A robot vacuum's top has a fixed panel in front of its lid. It covers the shell round the control button. Datum: the robot's centre, x right, y forward, z up from the floor, in mm.

- It lies on the shell at z 79.4, level with the lid at z 82.
- The lid ends at y 63.8.
- A turret ring of Ø88 stands at (0, 62).
- A button bezel of Ø39.5 stands at (0, 130). At its foot a moulding vestige may stick out by up to 1.5.
- The bumper's inner edge has a radius of 160.5 and moves back by 4 when hit. It must never touch the panel.
- The shell has four round wells of Ø5.8 at (±78, 110) and (±44, 130). Their floors are at z 73.2, 1.8 thick, each with a hole of Ø2.5 that is reached from below.
- No fastener may show from above.
- Yearly need: 60,000.

The visible face must stay clean, so everything that holds the panel hangs underneath. Four bosses of Ø5.4 drop into the shell's wells with 0.2 mm of play all round. The gap round the bezel is half that, so the bezel centres the panel and the bosses keep it from turning. Thread-forming 2.2 mm screws come up through the floors into holes of 1.7 mm. The holes stop 2 mm short of the top face.

The plate is 2.6 mm thick, from seat to lid level. Its outer radius is 154.2 mm. At the front the bumper comes in to 156.5 mm, so 2.3 mm remain. Towards lid and turret ring the gap is 0.4 mm, and round the bezel 0.1 mm. The bezel's hole flares at its foot by 1.8 mm to clear the vestige there. The flare slopes at 45°, so a vestige that sticks out by 1.5 mm clears it only if it is less than 0.4 mm high. For a higher one, the flare must become a step of the same width, 0.2 mm higher than the vestige, before the mould is cut.

ABS, injection moulded in two halves: all bosses and holes point one way, so no slide is needed. The edge gate sits on the front edge, beside the bumper's gap.

The model, in CadQuery:

```python
"""Front panel."""

import math
import cadquery as cq

DECK_Z = 82
FINE = 0.6
SEAT_Z = 79.4  # lid and front panel lie on this face
LID_R, SEAM_Y = 155.7, 64
PILOT_S = 1.7
TURRET = (0, 62)
TURRET_RING_D = 88
BUTTON = (0, 130)
BEZEL_D = 39.5
PANEL_SCREWS = [(i * x, y) for i in (-1, 1) for x, y in ((78, 110), (44, 130))]

seat_plane = cq.Workplane("XY", origin=(0, 0, SEAT_Z))
thickness = DECK_Z - SEAT_Z

panel = seat_plane.circle(LID_R - 1.5).extrude(thickness).faces(">Z").edges().chamfer(0.6)
panel = panel.cut(
    cq.Workplane("XY")
    .box(320, SEAM_Y + 0.2 + 160, thickness, centered=(True, False, False))
    .translate((0, -160, SEAT_Z))
)
panel = panel.cut(seat_plane.center(*TURRET).circle((TURRET_RING_D + 0.8) / 2).extrude(thickness))

# clears a vestige of 1.5 at the bezel's gate only if it is less than 0.4 high
bezel_r, lead = (BEZEL_D + 0.2) / 2, 1.8
panel = panel.cut(
    cq.Workplane("XZ", origin=(*BUTTON, 0))
    .polyline([
        (0, SEAT_Z),
        (bezel_r + lead, SEAT_Z),
        (bezel_r, SEAT_Z + lead),
        (bezel_r, DECK_Z),
        (0, DECK_Z),
    ])
    .close()
    .revolve(360, (0, 0, 0), (0, 1, 0))
)

post_h = SEAT_Z - 73.2
post = cq.Solid.makeCone(
    5.4 / 2,
    5.4 / 2 - post_h * math.tan(math.radians(FINE)),
    post_h,
    cq.Vector(0, 0, 0),
    cq.Vector(0, 0, -1),
)
panel = panel.union(seat_plane.pushPoints(PANEL_SCREWS).eachpoint(lambda loc: post.moved(loc)))
panel = panel.cut(
    cq.Workplane("XY", origin=(0, 0, 73.2))
    .pushPoints(PANEL_SCREWS)
    .circle(PILOT_S / 2)
    .extrude(80 - 73.2)
)

result = panel
```
